- One of four equal plates that guide a sliding camera mast between two fixed posts, two in front and two behind.
- Datum: the mast's centreline. The posts are 10 mm square tubes centred at ±41.5 mm, each with an M3 bolt through it.
- The mast's tubes, also 10 mm square, are centred at ±31.5 mm and must slide when the bolts are slackened. Separate pins carry the mast's weight.
- A 10 mm thick servo block lies between the plates, with an M3 bolt at +12 mm.
- Each mast tube presses against a plate with up to 40 N when a heavy camera tilts.
- Eight a year, turned over freely between front and back.

Since pins carry the weight, this is only a guide: a flat strip across all four tubes with three holes. I mill it from 4 mm polycarbonate, which slides on aluminium without scoring it.

The worst pressure is on the side away from the servo block's bolt. There the mast tube pushes 10 mm inside the post's bolt, on a span of 53.5 mm. The moment is 40 × 10 × 43.5 / 53.5 = 325 N mm. A strip 14 mm high has a modulus of 37 mm³, so it sees 9 MPa.

The length of 96 mm covers the posts' outer faces by 1.5 mm at each end. The 3.2 mm holes sit on the strip's centreline, so one shape serves front and back when it is turned over.

The part in FreeCAD (millimetres):

```python
"""Clamp plate."""

import FreeCAD as App
import Part
from FreeCAD import Vector

TUBE = 10
PLATE = 4
M3_HOLE = 3.2
UPRIGHT_X = 31.5
POST_X = UPRIGHT_X + TUBE
CLAMP_L = 96
CLAMP_H = 14
CORNER_R = 2
SERVO_BOLT_X = 12
SIDES = (-1, 1)


def both(*distances):
    return [way * distance for distance in distances for way in SIDES]


def holes(shape, points, d=M3_HOLE):
    """Through holes in the part that is being built."""
    for x, y in points:
        shape = shape.cut(Part.makeCylinder(d / 2, PLATE + 2, Vector(x, y, -1)))
    return shape


height = CLAMP_H
thickness = PLATE
more = [SERVO_BOLT_X]

plate = Part.makeBox(CLAMP_L, height, thickness, Vector(-CLAMP_L / 2, -height / 2, 0))
corners = [e for e in plate.Edges if e.BoundBox.ZLength > thickness / 2]
plate = plate.makeFillet(CORNER_R, corners)

result = holes(plate, [(x, 0) for x in (*both(POST_X), *more)])
Part.show(result)
```
